In a rover's gearbox the motor lies at right angles to the gear shafts. This gear turns the drive round that corner and passes it on. We need two a year.

It spins freely, at about 2,500 rpm in grease, on a fixed 2.95 mm shaft. Datum: the gearbox's middle plane, measured outward. The case offers a thrust face at 2.65 mm, and a small stop at 2.95 mm, 9 mm off the shaft toward the motor.

The motor's pinion crosses our axis square, at 7.7 mm. It has 8 teeth, module 0.5, 20 degrees, shift +0.3, and reaches from 6.3 to 11.6 mm off our shaft. The reduction is 4.75 to 1, at up to 2.2 mN m from the motor.

We then drive a 35-tooth wheel, module 0.6, 25 degrees, shift -0.15, at 3.5 to 1. Its axis is 13.4 mm away and its teeth lie from 6.7 to 8.7 mm. A bush of 4.5 mm diameter surrounds that axis. The next gear on our shaft starts at 10.6 mm.

The two ratios give 38 crown teeth and a pinion of 10 teeth on one body. Printed in tough resin, both come out true to each other.

A crown tooth changes shape along its length: at each radius it is the rack that rolls on the motor's pinion there. Inside 8.9 mm that rolling circle would fall within the pinion's base circle, and no proper flank exists. The neighbouring bush limits the outside to 11.1 mm. The teeth therefore run from 9.3 mm to about the disc's 10.6 mm radius. The load is small: 2.2 mN m on a 2 mm pitch radius is 1.1 N.

They are 1.15 mm high and end at 6.05 mm, below the driven wheel. The pinion above them reaches to 10.4 mm and leaves 0.2 mm to the next gear.

The mesh pushes the gear inward, so a thrust ring 6 mm across stands 0.3 mm proud of the disc, which can lean on the case's stop. The bore is reamed to 3.15 mm for free running.

CAD program (build123d, mm):

```python
"""Crown gear. Origin on the shaft's axis, at the thrust ring's face, 2.7 mm out from the gearbox's middle plane; +z is outward."""

import math
from collections import namedtuple
from build123d import *

ToothForm = namedtuple("ToothForm", "module pressure shift addendum dedendum backlash root_round")  # backlash and the height of the root's arc in mm
PINION_FORM = ToothForm(0.5, 20, 0.3, 0.9, 1.25, 0.07, 0.13)
SMALL_FORM = ToothForm(0.6, 25, 0.15, 0.95, 1.25, 0.08, 0.32)  # the printed spur teeth are stout, and their roots are full rounds, tangent to both flanks
PINION_TEETH = 8
CROWN_TEETH = 38
SMALL_TEETH = 10
GEAR_BORE = 3.15
THRUST_D = 6
THRUST_H = 0.3
CROWN_R, CROWN_INNER, CROWN_DISC, CROWN_TOOTH, CROWN_L = 10.6, 9.3, 1.9, 1.15, 7.7
CROWN_Y = 2.7
MOTOR_Y = 7.7


def polar(radius, angle):
    return radius * math.cos(angle), radius * math.sin(angle)


def outline(points, plane=Plane.XY):
    with BuildSketch(plane) as sketch:
        with BuildLine():
            Polyline(*points, close=True)
        make_face()
    return sketch.sketch


def turned(points, mode=Mode.ADD):
    """Revolves the section (radius, z) about z."""
    revolve(outline(points, Plane.XZ), Axis.Z, mode=mode)


def base_radius(teeth, form):
    return form.module * teeth / 2 * math.cos(math.radians(form.pressure))


def half_tooth(teeth, form, radius):
    """Half the angle that an involute tooth takes at that radius."""
    involute = lambda angle: math.tan(angle) - angle
    pressure, base = math.radians(form.pressure), base_radius(teeth, form)
    at_pitch = (math.pi / 2 + 2 * form.shift * math.tan(pressure) - form.backlash / form.module) / teeth
    return at_pitch + involute(pressure) - involute(math.acos(base / max(radius, base)))


def gear_sketch(teeth, form, z, gap_first=False):
    """An involute gear with rounded roots, and with a tooth, or a gap, on +x."""
    pitch = form.module * teeth / 2
    root, tip = pitch - form.module * (form.dedendum - form.shift), pitch + form.module * (form.addendum + form.shift)
    foot = root + form.root_round
    start = max(foot, base_radius(teeth, form))  # of the involute; below the base circle the flank is radial
    radii, step = (start, (2 * start + tip) / 3, tip), math.tau / teeth
    flank = lambda middle, way, radius: polar(radius, middle + way * half_tooth(teeth, form, radius))
    with BuildSketch(Plane.XY.offset(z)) as gear:
        with BuildLine():
            for k in range(teeth):
                middle = (k + 0.5 * gap_first) * step
                for way in (-1, 1):
                    if foot < start:
                        Line(flank(middle, way, foot), flank(middle, way, start))
                    ThreePointArc(*(flank(middle, way, r) for r in radii))
                Line(flank(middle, -1, tip), flank(middle, 1, tip))
                ThreePointArc(flank(middle, 1, foot), polar(root, middle + step / 2), flank(middle + step, -1, foot))
        make_face()
    return gear.sketch


def gear_bore(diameter, length):
    r = diameter / 2
    turned([(0, 0), (r, 0), (r, length - 0.2), (r + 0.2, length), (0, length)], Mode.SUBTRACT)


def crown_tooth_section(radius):
    """At each radius a crown tooth is the rack that rolls on the pinion there."""
    rolling = radius * PINION_TEETH / CROWN_TEETH
    flank = math.tan(math.acos(base_radius(PINION_TEETH, PINION_FORM) / rolling))
    width = rolling * (math.pi / PINION_TEETH - half_tooth(PINION_TEETH, PINION_FORM, rolling)) - PINION_FORM.backlash
    pitch_z, root = MOTOR_Y - CROWN_Y - rolling, THRUST_H + CROWN_DISC
    foot, tip = width + (pitch_z - root) * flank, width + (pitch_z - root - CROWN_TOOTH) * flank
    return outline([(-foot, root), (foot, root), (tip, root + CROWN_TOOTH), (-tip, root + CROWN_TOOTH)], Plane.YZ.offset(radius))


root = THRUST_H + CROWN_DISC
with BuildPart() as tooth:
    loft([crown_tooth_section(radius) for radius in (CROWN_INNER, CROWN_R - 0.1)], ruled=True)
with BuildPart() as crown:
    turned([(0, 0), (THRUST_D / 2, 0), (THRUST_D / 2, THRUST_H), (CROWN_R - 0.5, THRUST_H), (CROWN_R, THRUST_H + 0.5), (CROWN_R, root), (0, root)])
    with PolarLocations(0, CROWN_TEETH):
        add(tooth.part)
    extrude(gear_sketch(SMALL_TEETH, SMALL_FORM, root, gap_first=True), CROWN_L - root)
    gear_bore(GEAR_BORE, CROWN_L)

result = crown.part
```
